Before a small plug is overmoulded in polyurethane at about 200 °C, something must hold its two flat contacts in place, and go on holding them in use. From the plug's front face as datum, the contacts run 11 mm in, 4 mm wide and 0.8 mm thick, at 7.9 mm centres. Each has an eye 3.8 × 1.8 mm, the long way in line with the contact, centred at 4.5 mm. Two pins in the mould, 15.4 mm back and 3.8 mm apart, are there to locate the part, and two 0.9 mm cores pass between them above it. The pins are 1.4 mm thick, with ends stepped down to enter 1 mm holes. The plug is 7.5 mm thick, with the contacts at mid-thickness, and the part must stay hidden inside. Plugging in may put 50 N on one contact. The part must insulate. 2,000 are wanted yearly.

The part must stay solid while hot polyurethane flows round it, and it must insulate. Nylon (PA6), which melts near 220 °C, does both, and its pegs can be formed with heat.

It is a plate 1.5 mm thick under the contacts, starting 1.5 mm behind the plug's face so that it stays covered. It tapers from 13.5 mm wide to a 7.5 mm tongue, whose two 1 mm holes fit on the mould's pins.

Two upright pegs pass through the eyes. They are moulded 3.6 × 1.6 mm and 2 mm high, so the contacts drop on with 0.1 mm of play all round. Heat staking then fills the eyes and spreads heads 0.5 mm thick, 0.4 mm over the edge. The root of a peg, as moulded, has 5.2 mm² of nylon, so 50 N gives 10 MPa in shear.

With a flat back and everything upright, a two-plate mould makes it without slides.

The part in CadQuery (millimetres):

```python
"""Blade carrier."""

import cadquery as cq

BLADE_PITCH = 7.9
BLADE_T = 0.8
EYE_L = 3.8
EYE_W = 1.8
PEG_X = 4.5
CARRIER_X, CARRIER_L, CARRIER_W, CARRIER_END_W, CARRIER_T, CARRIER_HOLE = 1.5, 16, 13.5, 7.5, 1.5, 1
HEAD_LAP, HEAD_T = 0.4, 0.5
CORNER_R = 0.5
DRAFT = 1
PIN_X = 15.4
PIN_PITCH = 3.8


def carrier_blank():  # the pins of the plug's mould enter its holes and clamp it
    plate = (
        cq.Sketch()
        .polygon([
            (0, -CARRIER_W / 2),
            (CARRIER_L, -CARRIER_END_W / 2),
            (CARRIER_L, CARRIER_END_W / 2),
            (0, CARRIER_W / 2),
            (0, -CARRIER_W / 2),
        ])
        .vertices()
        .fillet(CORNER_R)
    )
    return (
        cq.Workplane("XY", origin=(CARRIER_X, 0, -BLADE_T / 2 - CARRIER_T))
        .placeSketch(plate)
        .extrude(CARRIER_T, taper=DRAFT)
        .copyWorkplane(cq.Workplane("XY", origin=(PIN_X, 0, 0)))
        .rarray(1, PIN_PITCH, 1, 2)
        .hole(CARRIER_HOLE)
    )


# pegs fill the eyes of the blades, and their heads lap over the blades
pegs = (
    cq.Workplane("XY", origin=(PEG_X, 0, -BLADE_T / 2))
    .rarray(1, BLADE_PITCH, 1, 2)
    .slot2D(EYE_L, EYE_W)
    .extrude(BLADE_T)
)
heads = (
    cq.Workplane("XY", origin=(PEG_X, 0, BLADE_T / 2))
    .rarray(1, BLADE_PITCH, 1, 2)
    .slot2D(EYE_L + 2 * HEAD_LAP, EYE_W + 2 * HEAD_LAP)
    .extrude(HEAD_T)
)

result = carrier_blank().union(pegs).union(heads)
```
